- Closes the open rear end of a seat rail on a rowing machine, where shins and hands meet it.
- Rail: flat-oval steel tube, 60 x 30 mm outside, 56.4 x 26.4 mm inside, sawn square.
- Measured from the rail's end: a 4.8 mm screw comes in through the middle of the narrow top side at 16 mm and reaches 9 mm into the tube. A steel sleeve, 14 mm across, crosses the tube at 29 mm.
- The plug goes in before the screw and must not come out when someone pulls at it.
- No load beyond knocks; indoor use, some sweat.
- Two per machine, 6,000 a year.

The screw that is there anyway can pin the plug, so the fit in the tube need only be light. I mould it in PP, which takes knocks without cracking.

The part inside the rail is 56.48 x 26.48 mm at the mouth, 0.08 mm over the tube, and tapers by 0.6° so that it starts easily. It is 21 mm long: enough to pass the screw at 16 mm, and 1 mm short of the sleeve, whose near side is at 22 mm. A 5 mm hole in its top wall takes the screw.

Outside, the head has the rail's own 60 x 30 mm outline and stands 12 mm proud, with its edge rounded to 6 mm for the shins. The plug is hollow from the inner end, which leaves walls of 2 to 2.5 mm in the tube and 3 mm at the end face. It draws from a plain two-part mould, and the one hole is drilled afterwards.

CAD program (OpenSCAD, mm):

```openscad
// Rail plug. z = 0 is the rail's sawn rear end; z points out of the rail, x up.

$fn = 96;

eps = 0.01;

// the rail's height, width and wall
OVAL_H = 60;
OVAL_W = 30;
OVAL_WALL = 1.8;
DRAFT = 0.6;
RAIL_L = 1037;
STRIP_SCREW_X = [-1021, -21];  // screws in the rail's top side, from its front end; the first is 16 mm from the rear end

PLUG_L = 21;
PLUG_HOLES = [[[OVAL_H / 2, 0, -RAIL_L - STRIP_SCREW_X[0]], 5, 6]];  // the screw in the rail's top side pins the plug

// Half section of a drafted round post, r at z = 0, its top edge rounded;
// below lengthens it under z = 0 along the same draft.
module post_profile(r, h, fillet, below) {
    steps = $fn / 4;
    cz = h - fillet;
    cx = r - cz * tan(DRAFT) - fillet / cos(DRAFT);
    angles = fillet > 0
        ? [for (i = [0:steps]) DRAFT + (90 - DRAFT) * i / steps]
        : [90];
    polygon(concat(
        [[0, -below], [r + below * tan(DRAFT), -below]],
        [for (a = angles) [cx + fillet * cos(a), cz + fillet * sin(a)]],
        [[0, h]]
    ));
}

// Drafted oval block, length x width at z = 0, narrowing upwards.
module oval(length, width, h, fillet = 0, below = 0) {
    hull()
        for (side = [-1, 1])
            translate([side * (length - width) / 2, 0, 0])
                rotate_extrude()
                    post_profile(width / 2, h, fillet, below);
}

module rail_plug() {
    grip = 2 * OVAL_WALL - 0.08;
    difference() {
        union() {
            // head
            oval(OVAL_H, OVAL_W, 12, fillet = 6);
            // spigot
            mirror([0, 0, 1])
                oval(OVAL_H - grip, OVAL_W - grip, PLUG_L, below = eps);
        }
        // hollow
        translate([0, 0, -PLUG_L])
            oval(OVAL_H - 8, OVAL_W - 8, PLUG_L + 9, fillet = 3, below = eps);
    }
}

difference() {
    rail_plug();
    for (hole = PLUG_HOLES)
        translate(hole[0])
            rotate([0, -90, 0])
                cylinder(d = hole[1], h = hole[2]);
}
```
